Drivers climb onto our forklift holding the front post of the overhead guard, and it needs something to grip. Design that handle.

The post is a steel box tube with a 5 wall. Its rear face is flat, 100 wide, and straight for 430 of length where the handle goes. The post is painted after everything on it is in place. A driver weighs up to 1,100 N, and half of that may hang on one handle, pulling straight away from the post. Gloves are usual. Nothing should catch a sleeve, and the handle must stay within 60 of the post so that it doesn't narrow the way in. Rain and mud. One on each side of the truck, 300 a year.

Half the driver's weight is 550 N. If I count the handle as a simple beam over its full 190, that gives 550 × 190 / 4 = 26,100 Nmm. A strip 30 × 5 has 125 mm³, so the stress is 209 MPa, below the 235 of S235. The welded ends lower it further.

So the handle is one laser-cut strip of S235, bent twice. A round bar would be kinder to the hand, but the strip comes from the same sheet work as other brackets and has a broad foot for welding. Square edges would be too sharp for a hand that holds 550 N, so the long edges are rounded to a radius of 1.5 on both faces, while the strip is still flat; that takes 3% off the section and brings the stress to 215 MPa, still below 235.

The bar stands parallel to the post with about 52 between them, since a gloved hand needs about 50; a bar 15 closer would leave only 37. Its outside is 57 off the post, still within the 60. Both legs slope back to the post, so a sleeve slides off instead of catching. The bends have an inside radius of 8. Both ends are welded to the post.

The model, in build123d:

```python
"""Grab handle. z runs up the post, whose rear face is at x = 2.4, where the legs' ends touch it; the bar stands off toward -x."""

from math import radians, tan
from build123d import *

def at(point, y=0):
    return point[0], y, point[1]


def folded(facets, inward, thickness, radius):
    """Bent sheet. facets: the flat faces of one side, each sharing an edge with an earlier one; inward: where the metal lies on the first."""
    facets = [[Vector(p) for p in facet] for facet in facets]
    normals = [sum((a.cross(b) for a, b in zip(f, f[1:] + f[:1])), Vector()).normalized() for f in facets]
    metal, bends, setbacks = [normals[0] * (1 if normals[0].dot(Vector(inward)) > 0 else -1)], [], {}
    along = lambda f, i: (facets[f][(i + 1) % len(facets[f])] - facets[f][i]).normalized()
    middle = lambda f, i: (facets[f][(i + 1) % len(facets[f])] + facets[f][i]) / 2
    for child in range(1, len(facets)):
        parent, i, j = next((p, i, j) for p in range(child) for i in range(len(facets[p])) for j in range(len(facets[child])) if (middle(p, i) - middle(child, j)).length < 1e-6)
        back, onward = normals[parent].cross(along(parent, i)), normals[child].cross(along(child, j))
        angle, axis, outer = (-back).get_angle(onward), onward.cross(back).normalized(), onward.dot(metal[parent]) > 0
        reach = radius + thickness * outer
        setbacks[parent, i] = setbacks[child, j] = reach * tan(radians(angle / 2))
        metal.append(metal[parent].rotate(Axis((0, 0, 0), axis), angle))
        bends.append((parent, i, child, j, axis, angle, metal[parent] * (reach if outer else -reach)))
    trimmed = [list(f) for f in facets]
    for (f, i), setback in setbacks.items():
        size, into = len(facets[f]), normals[f].cross(along(f, i))
        for corner, slide in ((i, along(f, (i - 1) % size)), ((i + 1) % size, along(f, (i + 1) % size))):
            trimmed[f][corner] += slide * (setback / slide.dot(into))
    solids = []
    for parent, i, child, j, axis, angle, to_centre in bends:
        ends = [sorted((k, (k + 1) % len(facets[f])), key=lambda c: trimmed[f][c].dot(axis)) for f, k in ((parent, i), (child, j))]
        spans = [[trimmed[f][c].dot(axis) for c in pair] for f, pair in zip((parent, child), ends)]
        low, high = max(s[0] for s in spans), min(s[1] for s in spans)
        for f, pair in zip((parent, child), ends):
            for corner, limit in zip(pair, (low, high)):
                trimmed[f][corner] += axis * (limit - trimmed[f][corner].dot(axis))
        a, b = (trimmed[parent][c] for c in ends[0])
        end = Face(Wire.make_polygon([a, b, b + metal[parent] * thickness, a + metal[parent] * thickness]))
        solids.append(Solid.revolve(end, angle, Axis(a + to_centre, axis)))
    solids += [Solid.extrude(Face(Wire.make_polygon(f)), m * thickness) for f, m in zip(trimmed, metal)]
    return solids[0].fuse(*solids[1:], tol=1e-5)


def band(points, y):
    """The facets of a strip that follows points (x, z) between two values of y."""
    return [[at(a, y[0]), at(b, y[0]), at(b, y[1]), at(a, y[1])] for a, b in zip(points, points[1:])]


with BuildPart() as part:
    add(folded(band([(0, 0), (-55, 30.25), (-55, 159.75), (0, 190)], (-15, 15)), (1, 0, 1), 5, 8))
    fillet(part.edges().filter_by(lambda e: abs(e.center().Y) > 14 and e.length > 6), 1.5)  # the long edges, for the hand; the welded ends stay square

result = part.part
```
